Three equal worm gearboxes in a mobile robot each need a lid that carries one end of the output shaft. Heights are from the gear's mid-plane along the output axis.

- Bearing 17 × 30 × 7, its inner face at 12 mm; outside it a 17 × 25 × 4 shaft seal.
- Housing: 59 mm bore, 72 mm outside, seat face at 17 mm; four M3 threads on a 65.5 mm circle at -25, 55, 125 and 205 degrees.
- In one of the gearboxes a 21 mm guide turns with the shaft from 23.5 mm on, and a cable-tie anchor needs an M3 thread in the lid's outer face, at x -9, y 24.
- Load, when the gearbox's clutch slips at 100 N m: about 2.3 kN across the bearing and 0.8 kN along the axis.
- Grease inside; outside, the robot's closed hull with its electronics. Silicone closes the joint between lid and housing.
- 300 a year, all alike.

Everything that matters here is round and must share one axis, so the lid is turned from 6061 bar, then drilled.

A 58.94 mm register drops 5 mm into the housing's bore and centres the bearing. With 2.3 kN on a 30 × 7 mm seat the pressure is about 11 MPa, so aluminium needs no steel insert. The bearing goes in from the gear's side, against the shoulder where the bore steps down to 25 mm for the seal. The seal can then be fitted after the lid, from outside, over the shaft's end. A 0.4 mm chamfer at the mouth of its bore, at 23 mm, leads it in: a sharp edge there would shave the seal's rubber as it is pressed in.

The flange is 4 mm thick and as wide as the housing. Only a 38 mm boss round the seal rises 2 mm higher, to 23 mm, and leaves 0.5 mm to the turning guide. The four screws share the 0.8 kN, but not equally, as they are unevenly spaced: the two at -25 and 205 degrees take about 260 N each, the other two 140 N each. The anchor's thread is blind, so that no grease leaks through it, and I put it in all three lids to keep one part number.

The model, in OpenSCAD:

```openscad
// Large gear lid.

$fn = 180;
eps = 0.01;

pitch = 0.5;  // M3, ISO 261 coarse
clear = 3.4;  // M3, ISO 273 medium
slip = 0.06;
lead = 0.4;
fit = 0.01;  // bearing seats: k5 shafts, M7 bores

bearing = [17, 30, 7];  // 6903: bore, outside diameter, width
seal = [17, 25, 4];
room = 24;
width = 46;
chamber = 59;
barrel = 72;
lid = 4;
lid_screw = 3;
anchor_screw = 9;
lid_anchor = [0, 24];

top = width / 2;
inside = room / 2;
under = width / 2 - 2 - lid;

// Half section: x is the radius, y the height
module section() {
    bore = seal[1] / 2;
    seat = (bearing[1] - fit) / 2;
    spigot = (chamber - slip) / 2;
    rim = barrel / 2;
    collar = (bearing[1] + 8) / 2;

    polygon([
        [bore + lead, top],
        [bore, top - lead],
        [bore, inside + bearing[2]],
        [seat, inside + bearing[2]],
        [seat, inside + lead],
        [seat + lead, inside],
        [spigot - lead, inside],
        [spigot, inside + lead],
        [spigot, under],
        [rim, under],
        [rim, under + lid - lead],
        [rim - lead, under + lid],
        [collar, under + lid],
        [collar, top - lead],
        [collar - lead, top]
    ]);
}

// Blind tapped hole, down from z = 0: the tap drill goes two pitches further
// and ends in the drill's point.
module tap(d, depth) {
    drill = d - pitch;
    end = depth + 2 * pitch;
    rotate_extrude()
        polygon([
            [0, eps],
            [d / 2, eps],
            [d / 2, -depth],
            [drill / 2, -depth],
            [drill / 2, -end],
            [0, -end - 0.3 * drill]
        ]);
}

module lid_screws() {
    for (angle = [-25, 55, 125, 205])
        rotate([0, 0, angle])
            translate([(chamber + barrel) / 4, 0, under - eps])
                cylinder(d = clear, h = lid + 2 * eps);
}

difference() {
    rotate_extrude() section();
    lid_screws();
    translate([lid_anchor[0] - anchor_screw, lid_anchor[1], under + lid])
        tap(lid_screw, 5.5);
}
```
